Four upright bars hang the cold unit of our extractor under a sheet-metal pan. We need 160 a year.

The unit weighs about 8 kg, and a user may press down on it with 50 N while seating glass. Each bar stands between the pan's floor, 1.2 mm thick, and the floor of the unit's casing, 1 mm thick. Those two faces are 228 mm apart. M5 x 10 screws come through both sheets, from above and from below. On its way the bar passes 18 mm holes in foam and a 10.5 mm hole in the casing's lid, where a foam gasket seals against it. The gasket covers about 14,000 mm² and is 3 mm thick; the bars hold it squeezed to 2 mm between the lid and the pan's floor. The block inside is at -80 °C or colder, but stays 48 mm away from the bars. Its evaporator's inlet pipe, just as cold, passes one of the bars at 13 mm, with foam between them. Both sheets are near room temperature.

Both ends of the bar are at room temperature and the cold block is 48 mm off. The inlet pipe is nearer, but it only crosses one bar, and draws a few tenths of a watt from it through the foam. So the bar carries hardly any heat into the cold. That frees the choice of material: 6061 aluminium round bar, sawn to 228 mm and tapped at both ends in a jig.

The load is small. Most of it comes from the gasket: soft closed-cell foam squeezed by a third presses with up to about 0.05 N/mm², so 14,000 mm² push the unit down with 700 N. With the unit's weight and the user's push, (700 + 80 + 50) / 4 = 208 N comes on each bar on average, and about 225 N on the one nearest to the push. That is 4 N/mm² in the tapped section of 59 mm². The diameter follows from the thread instead: 10 mm leaves 2.5 mm of wall round an M5. It also passes the lid's hole with 0.25 mm to spare, and gives the gasket a smooth round surface to seal on.

The screws reach 8.8 mm into the upper end and 9 mm into the lower. The threads are 11 mm deep, so a screw clamps its sheet before it bottoms.

The part in CadQuery (millimetres):

```python
"""Cold hanger."""

import cadquery as cq

SKIN = 1.2
LUG = 3
WELL_Z = 812
WELL_UNDER = WELL_Z - SKIN
COLD_H = 97
LAYER = 25
CASING_T = 1
GASKET_GAP = 2
COLD_TOP = WELL_UNDER - GASKET_GAP - CASING_T
COLD_Z = COLD_TOP - 2 * LAYER - COLD_H
COLD_FLOOR = COLD_Z - LUG - 3 * LAYER - CASING_T
HANGER_D = 10
HANGER_TAP = 11
COLD_HANGER_L = WELL_UNDER - COLD_FLOOR - CASING_T


def tapped(body, face, d, pitch, depth):
    """A blind thread, drilled three pitches deeper."""
    return (
        body.faces(face).workplane().hole(d, depth)
        .faces(face).workplane().hole(d - pitch, depth + 3 * pitch)
    )


length = COLD_HANGER_L

bar = cq.Workplane("XY").circle(HANGER_D / 2).extrude(length)
bar = tapped(bar, "<Z", 5, 0.8, HANGER_TAP)
bar = tapped(bar, ">Z", 5, 0.8, HANGER_TAP)

result = bar
```
